Datum: the middle of a compartment's mouth, in a delivery robot's cabinet.
- The part rims a washable bin of 0.6 mm stainless sheet, 376 x 302 mm outside and 490 mm deep. It holds the bin in the cabinet and gives the door's seal a flat face.
- The bin passes through a 380 x 306 mm opening in the cabinet's front.
- Seal: covers a ring from 384 x 310 to 400 x 326 mm, pressed on with 20 N at the latch.
- M4 threads for holding the bin: x = ±207, z = ±70 mm.
- Hinges, a plunger and a cable sleeve fill the strip beyond x = -202 mm, except within 10 mm of the two threads' heights.
- A 400 x 300 x 220 mm box must go in, short side first.
- At least 250 ml of spilt liquid must stay behind the rim, above a mat of 363 x 478 x 1.5 mm.
- Washed often. 400 a year.

Because the rim is welded to a stainless bin and washed with it, it is 304 as well, laser cut from 1.5 mm sheet.

The seal's ring sets the outline: 402 x 328 mm gives it 1 mm beyond its outer edge and laps the cabinet's opening by 11 mm all round. The screws lie outside the seal, at x = ±207 mm. A plain rectangle wide enough for them would run into hinges and plunger, so only four ears, 12 mm high, reach out to the screws.

Inside, the rim stands 5 mm in from the bin's outer faces. Above the bin's 0.6 mm floor that makes a 4.4 mm dam, which holds 0.81 litre over the bin's area. The mat takes up 0.26 litre, so 0.55 remains. A 3 mm lip would leave under 0.2 litre, too little. The opening is still 366 x 292 mm, ample for the box.

CAD program (CadQuery, mm):

```python
"""Liner bezel. Welded round the liner's mouth: the door seals on it, and four screws in its ears hold the liner."""

import cadquery as cq


def four(x, y):
    """Four places, symmetric about both axes."""
    return [(i * x, j * y) for j in (-1, 1) for i in (-1, 1)]


CLEAR = {2: 2.4, 3: 3.4, 4: 4.5, 5: 5.5, 6: 6.6, 8: 9, 10: 10.5}
FRONT_SCREW_X = 207
LINER_SCREW_Z = 70
LINER_W = 376
LINER_H = 302
BEZEL, BEZEL_T, BEZEL_R, BEZEL_LIP, BEZEL_EAR = (402, 328), 1.5, 12, 5, 12
BEZEL_HOLES = four(FRONT_SCREW_X, LINER_SCREW_Z)

ears = (
    cq.Workplane("XZ")
    .pushPoints([(0, -LINER_SCREW_Z), (0, LINER_SCREW_Z)])
    .slot2D(2 * FRONT_SCREW_X + BEZEL_EAR, BEZEL_EAR)
    .extrude(BEZEL_T)
)
mouth = (
    cq.Workplane("XZ")
    .rect(LINER_W - 2 * BEZEL_LIP, LINER_H - 2 * BEZEL_LIP)
    .extrude(BEZEL_T)
    .edges("|Y")
    .fillet(BEZEL_R - BEZEL_LIP)
)
holes = cq.Workplane("XZ").pushPoints(BEZEL_HOLES).circle(CLEAR[4] / 2).extrude(BEZEL_T)

bezel = (
    cq.Workplane("XZ")
    .rect(*BEZEL)
    .extrude(BEZEL_T)
    .edges("|Y")
    .fillet(BEZEL_R)
    .union(ears)
    .cut(mouth)
    .cut(holes)
)

result = bezel
```
